This part closes the tool side of the joint between two busbar trunking lengths, to IP55. Datum: joint middle, x along the run, y outward from the conductors' centre, z up.

- Housings, 140 high, end 98 to 102 either side of the middle. Their seats are at y = 61 and reach 25 back from the ends.
- Sponge on the seats is squeezed to 2.5 thick, where steel rings round the screws stop it. The rings are welded inside this part before painting, and their bare faces earth it on the housings.
- M6 threads lie at x = ±114, z = ±34, and may shift 2 along the run.
- Two bolts at x = 0, z = ±34 are tightened through this part with a socket. Their heads reach y = 70.4 before tightening and 61.9 after.
- Gaskets above and below, lying on the housings at z = ±70, must be carried across the gap between them.
- Near the top and bottom edges, clamping parts inside reach y = 54.5. The top and bottom covers lap over at y = 66.5.

400 a year; it needs a tool to remove.

The cover is a flat 1.5 mm steel sheet, 250 x 140, which laps each housing by 25 mm at the nominal gap. Its inner face sits at y = 63.5 and its outer face at 65, inside the neighbouring covers.

The top and bottom edges are folded inward as lips 10 mm deep, level with the housings at z = ±70. They carry the two gaskets across the gap. They are 195 long, so they still fit between housings only 196 apart, and they end at y = 55, clear of the clamping parts. Reliefs are cut at the ends of the folds.

The screw holes are slots, 10.5 x 7. Round an M6 screw that gives 2.25 mm of movement each way along the run.

Two 32 mm ports let the long bolt heads through and leave room for a socket. After tightening, the heads lie behind the sheet and the ports can be plugged. Laser cutting and two folds suit 400 a year, and powder coating finishes it once the rings are welded on. Their faces are masked, since a coat there would leave the cover unearthed.

The part in CadQuery (millimetres):

```python
"""Front cover, lying flat: x runs along the run from the joint's middle, y is up (the brief's z),
and z points outward from the inner face, which sits at the brief's y = 63.5."""

import cadquery as cq

SHEET, BEND_R = 1.5, 1.5
HEIGHT = 140
END_X = 370
BRACKET_LEG = 25
END_SCREW_X = 356
SCREW_Z = 34
SCREW_HOLE = 7
SCREW_SLOT = 10.5
JOINT_GAP, BOLT_Z = 200, 34
FLOAT = 2  # of the cover on each housing, so that the joint takes gaps of 196 to 204
SIDE_LIP = 10
PORT_D = 32
JOINT_X = END_X + JOINT_GAP / 2
SIDE_L, SIDE_LIP_L = JOINT_GAP + 2 * BRACKET_LEG, JOINT_GAP - 2 * FLOAT - 1
BOTH = (1, -1)
BOLTS = [(0, s * BOLT_Z) for s in BOTH]
SIDE_SCREWS = [(e * (JOINT_X - END_SCREW_X), s * SCREW_Z) for e in BOTH for s in BOTH]


def trough(length, width, depth, t=SHEET, r=BEND_R):
    """U channel along x by its outside sizes: the back lies on z = 0 to t and the legs hang."""
    outer = (
        cq.Workplane("XY", origin=(0, 0, t - depth))
        .box(length, width, depth, centered=(True, True, False))
        .edges("|X and >Z")
        .fillet(r + t)
    )
    inner = (
        cq.Workplane("XY", origin=(0, 0, t - depth))
        .box(length, width - 2 * t, depth - t, centered=(True, True, False))
        .edges("|X and >Z")
        .fillet(r)
    )
    return outer.cut(inner)


ports = True

part = (
    cq.Workplane("XY")
    .box(SIDE_L, HEIGHT, SHEET, centered=(True, True, False))
    .edges("|Z")
    .fillet(1)
    .faces(">Z")
    .workplane(origin=(0, 0, 0))
    .pushPoints([(0, s * HEIGHT / 2) for s in BOTH])  # bend reliefs
    .rect(SIDE_LIP_L + 2 * SHEET, 2 * (SHEET + BEND_R + 1))
    .cutThruAll()
    .faces(">Z")
    .workplane(origin=(0, 0, 0))
    .pushPoints(SIDE_SCREWS)
    .slot2D(SCREW_SLOT, SCREW_HOLE)  # lets the cover float along the run
    .cutThruAll()
    .union(trough(SIDE_LIP_L, HEIGHT, SIDE_LIP))
)
if ports:
    part = part.faces(">Z").workplane(origin=(0, 0, 0)).pushPoints(BOLTS).hole(PORT_D)

result = part
```
